A drawing toy turns its paper on a 122 mm platter, carried by a single 2 mm steel spindle. Design the piece that holds that spindle upright on the deck. Datum: the deck's top, on the spindle's axis.

- The platter's hub runs on this piece, 13 mm above the datum.
- A belt pulley is pressed on the spindle below. Its hub begins 7.6 mm under the datum and needs 1 mm of end play. The belt pulls sideways 11.35 mm under the datum.
- The deck is 2 mm thick, with a 5.4 mm hole on the axis.
- Two 2 x 7 mm tapping screws come up through the deck, 10 mm to one side of the axis and 25 mm to the other, on one line.
- The platter's rim may wobble by 1 mm at most.
- 18 rpm, dry, no lubrication by the user.
- 20,000 a year.

Wobble is play divided by bearing length, so I make the bearing as long as the neighbours allow. A boss rises 13 mm to the hub, and a spigot goes down 6.6 mm through the deck: 19.6 mm in all. The spigot also locates the piece in its hole and brings the bearing's end to within 5 mm of the belt's pull.

It is moulded in ABS. The bore is formed by two pins that meet in the middle. It is straight at 2.15 mm for 10 mm, then drafted to 2.23 at the mouths. That play over 19.6 mm tilts the platter 0.7 degrees, or 0.7 mm at the rim.

The stem is 6 mm wide and 5.2 mm high, so the screws get 5 mm of thread in 1.6 mm pilots. A thinner cross-head, 26 mm wide, steadies it sideways on the deck. The remaining holes, on a 5 mm grid, take nothing here.

CAD program (OpenSCAD, mm):

```openscad
// T-strip.

$fn = 96;

PLY = 2;
RUN_BORE = 2.2;
PILOT = 1.6;
LEAD_IN = 0.3;
DRAFT = 1;
BORE_DRAFT = 0.5;
ROOT_R = 0.45;
PITCH = 5;  // hole grid of the plastic strips and pulleys
LEG_H = 40;
BASE_TOP = LEG_H + PLY;
PLATTER_TOP = 64;
END_FLOAT = 1;  // between the spindle's bearing and its pulley
HUB_H = 7;
T_STEM_W = 6;
T_STEM_H = 5.2;
T_HOLES = 9;
T_CORNER_R = 1;
T_HEAD_W = 26;
T_HEAD_L = 11.5;
T_HEAD_H = 2.5;
T_FIRST = -2 * PITCH;
T_END = 2.4;
T_HEAD_X = T_FIRST + PITCH / 2;
BEARING_D = 6.4;
SPIGOT_D = 5.2;
BEARING_BORE = 2.15;
BEARING_LAND = 10;  // straight in the middle, with draft toward both ends; the platter tilts 0.7 degrees at most
WHEEL_H = 4.5;
WHEEL_HUB_H = 6;
CASE_H = 18.8;
SHAFT_L = 37;
MOTOR_Z = BASE_TOP + CASE_H / 2;
PULLEY_UNDER = MOTOR_Z - SHAFT_L / 2 - WHEEL_H;  // underside of the spindle's pulley, level with the motor's own pulley below its shaft
BEARING_H = PLATTER_TOP - PLY - HUB_H - BASE_TOP;  // the hub runs on its top
SPIGOT_L = BASE_TOP - PULLEY_UNDER - WHEEL_HUB_H - END_FLOAT;
BEARING_MID = (BEARING_H - SPIGOT_L) / 2;
T_STEM_X = T_FIRST + (T_HOLES - 1) * PITCH / 2;
T_STEM_L = (T_HOLES - 1) * PITCH + 2 * T_END;
T_STEM_HOLES = [for (k = [0 : T_HOLES - 1]) [T_FIRST + k * PITCH, 0]];
T_HEAD_HOLES = [for (i = [0, 1], k = [-2, -1, 1, 2]) [T_STEM_HOLES[i][0], k * PITCH]];

mouth = BEARING_BORE + (BEARING_H + SPIGOT_L - BEARING_LAND) * tan(BORE_DRAFT);
root_steps = 16;
eps = 0.01;

// Hull of one child at each corner centre of a rounded rectangle.
module corners(length, width) {
    hull()
        for (x = [-1, 1], y = [-1, 1])
            translate([x * (length / 2 - T_CORNER_R), y * (width / 2 - T_CORNER_R), 0])
                children();
}

module drafted_block(length, width, height) {
    corners(length, width)
        cylinder(h = height, r1 = T_CORNER_R, r2 = T_CORNER_R - height * tan(DRAFT));
}

module head(height) {
    translate([T_HEAD_X, 0, 0])
        drafted_block(T_HEAD_L, T_HEAD_W, height);
}

module stem() {
    translate([T_STEM_X, 0, 0])
        drafted_block(T_STEM_L, T_STEM_W, T_STEM_H);
}

// Fillet between the stem's drafted walls and the top of the head.
module roots() {
    z = T_HEAD_H + ROOT_R;
    r = T_CORNER_R + ROOT_R / cos(DRAFT) - z * tan(DRAFT);
    arc = [for (i = [0 : root_steps])
        let (a = 270 - i * (90 - DRAFT) / root_steps)
        [r + ROOT_R * cos(a), z + ROOT_R * sin(a)]];
    low = T_HEAD_H / 2;

    intersection() {
        translate([T_STEM_X, 0, 0])
            for (i = [0 : root_steps - 1])
                corners(T_STEM_L, T_STEM_W)
                    rotate_extrude()
                        polygon([
                            [0, low],
                            [arc[i][0], low],
                            arc[i],
                            arc[i + 1],
                            [0, arc[i + 1][1]]
                        ]);
        head(T_HEAD_H + 2 * ROOT_R);
    }
}

module bearing() {
    spigot_end = SPIGOT_D / 2 - SPIGOT_L * tan(DRAFT);
    rotate_extrude()
        polygon([
            [0, -SPIGOT_L],
            [spigot_end - LEAD_IN, -SPIGOT_L],
            [spigot_end + LEAD_IN * sin(DRAFT), -SPIGOT_L + LEAD_IN * cos(DRAFT)],
            [SPIGOT_D / 2, 0],
            [BEARING_D / 2, 0],
            [BEARING_D / 2 - BEARING_H * tan(DRAFT), BEARING_H],
            [0, BEARING_H]
        ]);
}

module bearing_bore() {
    rotate_extrude()
        polygon([
            [0, -SPIGOT_L - eps],
            [mouth / 2, -SPIGOT_L - eps],
            [mouth / 2, -SPIGOT_L],
            [BEARING_BORE / 2, BEARING_MID - BEARING_LAND / 2],
            [BEARING_BORE / 2, BEARING_MID + BEARING_LAND / 2],
            [mouth / 2 - LEAD_IN * tan(BORE_DRAFT), BEARING_H - LEAD_IN],
            [mouth / 2 + LEAD_IN, BEARING_H],
            [mouth / 2 + LEAD_IN + eps, BEARING_H + eps],
            [0, BEARING_H + eps]
        ]);
}

module hole(diameter) {
    translate([0, 0, -1])
        cylinder(h = T_STEM_H + 2, d = diameter);
}

difference() {
    union() {
        head(T_HEAD_H);
        stem();
        roots();
        bearing();
    }

    bearing_bore();

    for (i = [4 : 2 : T_HOLES - 1])
        translate(T_STEM_HOLES[i]) {
            hole(RUN_BORE);
            translate([0, 0, T_STEM_H - LEAD_IN])
                cylinder(h = LEAD_IN + eps, r1 = RUN_BORE / 2, r2 = RUN_BORE / 2 + LEAD_IN + eps);
        }

    for (i = [0, each [1 : 2 : T_HOLES - 1]])
        translate(T_STEM_HOLES[i])
            hole(PILOT);

    for (p = T_HEAD_HOLES)
        translate(p)
            hole(PILOT);
}
```
